This holds sample vials in a cooled autosampler, at least 40 of the 12 x 32 mm kind (11.6 mm across), and drops into a nest made for the ANSI/SLAS footprint of 127.76 by 85.48 mm; we need 2,000 a year. From the footprint's centre the needle reaches 53 mm along the length and 35 mm across, and comes down to 5.5 mm above the nest's floor, where it should almost touch the vial's bottom. A hold-down foot reaches 6.3 mm to each side of the needle and must pass between neighbouring caps over an empty place. Full, it weighs up to 0.5 kg, and it gets wet with condensate.

Eight rows of six give 48 places. The pitches are 13.3 and 13.8 mm, so the foot clears the next cap: 6.3 plus a cap's radius of about 5.8 is 12.1 mm. A ninth row at this pitch would need 55 mm of reach.

Each well is 12.3 mm at its mouth and 16 mm deep, half a vial, which leaves 16 mm for the fingers. Its floor lies 4 mm above the nest, 1.5 mm under the needle's lowest point.

Polypropylene suits water and solvents, and the volume pays for a mould. The wells taper by 0.6° a side for release. A solid block would sink and cool slowly, so the spaces between four wells are cored from below with 4.6 mm holes, which leaves 1.3 to 1.4 mm of wall round each core. Longer pockets empty the ends. The gate is on the skirt's front, so its stub cannot lift the rack off the nest.

CAD program (CadQuery, mm):

```python
"""Rack."""

import math
import cadquery as cq

SIDES = (-1, 1)
DRAFT = 0.6
RACK_W = 85.48
RACK_L = 127.76
RACK_H = 20
WELLS, WELL_PITCH, WELL_D, WELL_DEEP = (6, 8), (13.3, 13.8), 12.3, 16  # for 12 x 32 vials


def prism(start, end, width, length, r, draft):
    """Extrudes a rounded rectangle up from start to end; draft narrows it on the way."""
    outline = cq.Sketch().rect(width, length).vertices().fillet(r)
    return cq.Workplane("XY", origin=(0, 0, start)).placeSketch(outline).extrude(end - start, taper=draft)


def holes(level, pitch, count, way, d, depth, draft):
    """A centred grid of drafted pins to cut with, running up (way 1) or down (way -1) from level."""
    end_r = d / 2 - depth * math.tan(math.radians(draft))
    pin = cq.Solid.makeCone(d / 2, end_r, depth, dir=cq.Vector(0, 0, way))
    return (
        cq.Workplane("XY", origin=(0, 0, level))
        .rarray(*pitch, *count)
        .eachpoint(lambda loc: pin.moved(loc), True)
    )


def make_rack():
    band, floor = RACK_H - 6.4, RACK_H - WELL_DEEP - 1.3
    nx, ny = WELLS
    px, py = WELL_PITCH
    rack = prism(0, band, RACK_W, RACK_L, 3, DRAFT)
    rack = rack.union(prism(band, RACK_H, RACK_W - 1.2, RACK_L - 1.2, 2.5, 1))
    rack = rack.cut(holes(RACK_H, WELL_PITCH, WELLS, -1, WELL_D, WELL_DEEP, DRAFT))
    rack = rack.cut(prism(0, floor, RACK_W - 3, RACK_L - 3, 1.5, 1))
    rack = rack.cut(holes(band, (px, RACK_L + 0.6), (nx - 1, 2), -1, 1.6, 9, 1))  # flutes in the end walls
    rack = rack.cut(holes(floor, WELL_PITCH, (nx - 1, ny - 1), 1, 4.6, RACK_H - floor - 1.5, 1))  # cored
    rack = rack.cut(holes(floor, (2 * 38.8, py), (2, ny - 1), 1, 3.8, RACK_H - floor - 1.5, 1))
    trough = prism(floor, RACK_H - 1.5, 2 * 40.6, 61.8 - 56, 1.5, 1)
    for s in SIDES:
        rack = rack.cut(trough.translate((0, s * (56 + 61.8) / 2, 0)))
    return rack


result = make_rack()
```
